Sixteen battery cells with live aluminium cans, 15.2 kg in all, stand in a steel case and must be kept electrically apart from its floor at up to 60 V. The case measures 212.6 × 297.6 mm inside, and from the floor's middle the cells cover ±100 mm across and ±141.75 mm along, with two 8 mm round coupling nuts rising from the floor on the centre line at ±48.75 mm along. The trolley that carries the battery jolts over rail joints, and 60 pieces are needed a year.

This is an insulator under a spread load: 149 N over two rows of cells, which is almost no pressure. Polypropylene sheet insulates, does not soak up water and is easily cut flat. I take 2 mm, thick enough to survive grit and jolts under the cans.

The outline is 206 × 286 mm. It reaches 3 mm past the cells at the sides and 1.25 mm at the ends, so no can overhangs bare steel. It also stays 3.3 mm and 5.8 mm clear of the walls, so it lies flat inside the case's bends and drops in easily. The corners have a 6 mm radius.

Two 8.4 mm holes fit over the coupling nuts with 0.2 mm a side. Those nuts also keep the liner from creeping out from under the cells. Laser cutting makes outline and holes in one pass.

The part in CadQuery (millimetres):

```python
"""Cell liner."""

import cadquery as cq

CELL = (95, 35, 150)
CELL_ROW_X = 52.5
ROW_GAP = 2 * CELL_ROW_X - CELL[0]
SPACER_L = 87.5
LINER_T = 2
COVER = (206, 286, 10)
COVER_R = 6
TIE_Y = (SPACER_L + ROW_GAP) / 2
TIE_SLEEVE_BORE = 8.4  # the holes over the coupling nuts; the insulating tubes that stand on the liner round these nuts have the same bore

TIES = [(0, -TIE_Y), (0, TIE_Y)]

liner = (
    cq.Workplane("XY")
    .box(*COVER[:2], LINER_T, centered=(True, True, False))
    .edges("|Z")
    .fillet(COVER_R)
    .faces(">Z")
    .workplane(origin=(0, 0, LINER_T))
    .pushPoints(TIES)
    .hole(TIE_SLEEVE_BORE)
)

result = liner
```
